- The user opens an oven door by this part with one hand, anywhere along the door's height. The pull is 70 N at most, straight forward.
- It sits on the latch side of the door, a painted steel pan. Datum: the corner between the door's front face and that side. The side is 354 mm high and 22 mm deep.
- A latch with a flat base, 21 x 74 mm, is mounted on the outside of the part. Its two M3 screws pass through into the door, 13 mm behind the front face and 31 mm above and below mid-height.
- A wire guard on the door's front begins 41.5 mm in from the datum. Fingers need room between it and the grip.
- Indoor laboratory use, wiped by hand.
- 400 a year.

A hand may take hold at any height, so the grip runs the door's full 354 mm as one folded strip. It is 1.5 mm DC01, laser-cut and bent, which welds readily to a steel door and takes the same powder coat.

One leg, 22 mm deep, lies flat on the door's side and gives the latch a flat seat. Two 3.4 mm holes let the latch screws through. The other leg is a 15 mm lip, folded 45° inward over the door's front. Its edge stands about 9.5 mm off the face, so fingertips hook behind it, and 31 mm stays free between that edge and the guard.

Pulled at its tip by a hand 80 mm wide, the lip bends at 70 × 10.6 / (80 × 1.5² / 6) = 25 MPa, far below the steel's yield.

The lip's two end corners are rounded to 8 mm, because square ones would be points at the height of a passing hand.

The part in build123d (millimetres):

```python
"""Grip. The origin is the middle of the door's front face: x toward the latch side, y up, z forward.

The brief's datum corner lies at x = 176.5, z = 0.
"""

from build123d import *

SKIN = 1
PLATE = 1.5
HALF = 178
CLEAR_M3 = 3.4
AXIS_Z = 228
DOOR_Y = -32
DOOR_H = 354
DOOR_D = 22
GRIP_LIP, GRIP_ANGLE = 15, 45
EAR_T = 2
EAR_PITCH = 62
FRONT = Rot(90, 0, 0)
RIGHT = Rot(90, 90, 0)
DOOR = Pos(0, DOOR_Y, AXIS_Z) * FRONT
LATCH = Pos(HALF, -19, AXIS_Z) * RIGHT
EAR_HOLES = list(GridLocations(0, EAR_PITCH, 1, 2))
LATCH_SCREWS = [LATCH * Pos(0, 0, PLATE + EAR_T) * p for p in EAR_HOLES]
CUT = Mode.SUBTRACT


def fold(plane, path, start, end, t=SKIN, r=None):
    """Folded sheet from start to end across the plane; the metal lies to the left of the path."""
    corners, way = [Vector(p) for p in path], sum(plane.z_dir)
    left = [(b - a).normalized().rotate(Axis.Z, 90) for a, b in zip(corners, corners[1:])]
    middle = [p + (m + n) * (t / 2 / (1 + m.dot(n))) for p, m, n in zip(corners, left[:1] + left, left + left[-1:])]
    with BuildSketch(plane.offset(way * start)) as section:
        with BuildLine():
            FilletPolyline(*middle, radius=(r or t) + t / 2)
        trace(line_width=t)
    extrude(section.sketch, end - start, dir=plane.z_dir * way)


def boss(d, z0, z1, mode=Mode.ADD):
    with Locations((0, 0, (z0 + z1) / 2)):
        Cylinder(d / 2, abs(z1 - z0), mode=mode)


def pierce(places, d, frame=Pos()):
    """Holes through the sheet at these places, for a piece that stands at frame."""
    with Locations(*[frame.inverse() * p for p in places]):
        boss(d, -9, 2, CUT)


tip = Vector(HALF, 0) + Vector(0, GRIP_LIP).rotate(Axis.Z, GRIP_ANGLE)
with BuildPart() as grip:
    fold(Plane.XZ, [(HALF, -DOOR_D), (HALF, 0), tip], -DOOR_H / 2, DOOR_H / 2, PLATE)
    fillet(grip.faces().sort_by(Axis.Z)[-1].edges().sort_by(SortBy.LENGTH)[:2], 8)
    pierce(LATCH_SCREWS, CLEAR_M3, DOOR)

result = grip.part
```
